Insulation between a mains circuit board and the earthed steel case round it. Millimetres: x from the case's left side, y from its front, z from its underside.
- Cover the floor (top at z 0.8) and the left wall from y 38 to 176, and the floor under the fuse and mains plug, x 44 to 74, forward to y 27.5.
- The cover's skirt hangs inside the left wall, to x 1.65; the cover's underside is at z 39.2.
- A heat sink at mains potential and about 85 °C comes to x 2.8. Solder tails end at z 3.6. The heads of the screws that hold the sink from below, as live as the sink, end at z 2.6.
- A standoff 5.4 in diameter rises from the floor at (12.2, 47).
- A screw collar on the skirt, 3.8 in diameter, pokes in from the left to x 2.65, at y 120, z 35.5.
- Flame-retardant; 100,000 a year.

The open question is the corner between floor and wall. Two sheets would leave a seam right beside the live heat sink, so I use one sheet with a fold.

It is polycarbonate film of a V0 grade, 0.25 mm thick, self-adhesive under the floor part only, cut with a steel-rule die and folded hot. Polycarbonate keeps its shape at 85 °C. The upright side stands at x 1.75, just inside the cover's skirt, and leaves 0.8 mm to the sink's fins. It has no adhesive, which would catch the skirt on its way down. It ends at z 38.3, below the cover. On the floor the film leaves 2.55 mm under the solder tails and 1.55 mm under the heads of the sink's screws.

A tongue 30 mm wide runs forward under the fuse and plug. The standoff gets a 6.4 mm hole, half a millimetre of play all round. At the screw collar the upper edge has a notch 4.8 mm wide, open at the top, so the cover can come down after the liner is in.

The part in OpenSCAD (millimetres):

```openscad
// Case liner. One sheet over the floor and up the left wall, round the live heat sink.

$fn = 96;

W = 80;
T = 0.8;  // sheet
R = 0.8;  // inside bend radius
BEND = T + R;
SIDE_SCREWS = [[33.5, 35.5], [120, 35.5], [182, 27]];  // y, z
BOARD_SCREWS = [[12.2, 47], [71, 24], [8, 187], [72, 187]];
STANDOFF_D = 5.4;
// insulating film; it stands inside the cover's skirt
LINER_T = 0.25;
LINER_R = 0.5;
LINER_X = 1.75;
LINER_Y = [38, 176];
LINER_H = 38.3;

eps = 0.01;

front = LINER_Y[0];
rear = LINER_Y[1];
t = LINER_T;

function arc(c, r, from, to, n = $fn / 4) =
    [for (i = [0 : n]) let (a = from + (to - from) * i / n) c + r * [cos(a), sin(a)]];

module sheet() {
    bend_centre = [LINER_X + t + LINER_R, T + t + LINER_R];
    translate([0, rear, 0])
        rotate([90, 0, 0])
            linear_extrude(rear - front)
                polygon(concat(
                    [[LINER_X, LINER_H]],
                    arc(bend_centre, LINER_R + t, 180, 270),
                    [[W - BEND, T], [W - BEND, T + t]],
                    arc(bend_centre, LINER_R, 270, 180),
                    [[LINER_X + t, LINER_H]]
                ));
}

// under the fuse and the mains plug
module tab() {
    translate([59, 34, T])
        linear_extrude(t)
            offset(r = 2) offset(delta = -2)
                square([30, 13], center = true);
}

module standoff_hole() {
    translate([BOARD_SCREWS[0][0], BOARD_SCREWS[0][1], T - eps])
        cylinder(d = STANDOFF_D + 1, h = t + 2 * eps);
}

// clears the cover's collar
module collar_slot(length = 10, d = 4.8) {
    y = SIDE_SCREWS[1][0];
    z = SIDE_SCREWS[1][1];
    translate([0, y, z + 2.6])
        hull()
            for (s = [-1, 1])
                translate([0, 0, s * (length - d) / 2])
                    rotate([0, 90, 0])
                        cylinder(d = d, h = LINER_X + t + eps);
}

difference() {
    union() {
        sheet();
        tab();
    }
    standoff_hole();
    collar_slot();
}
```
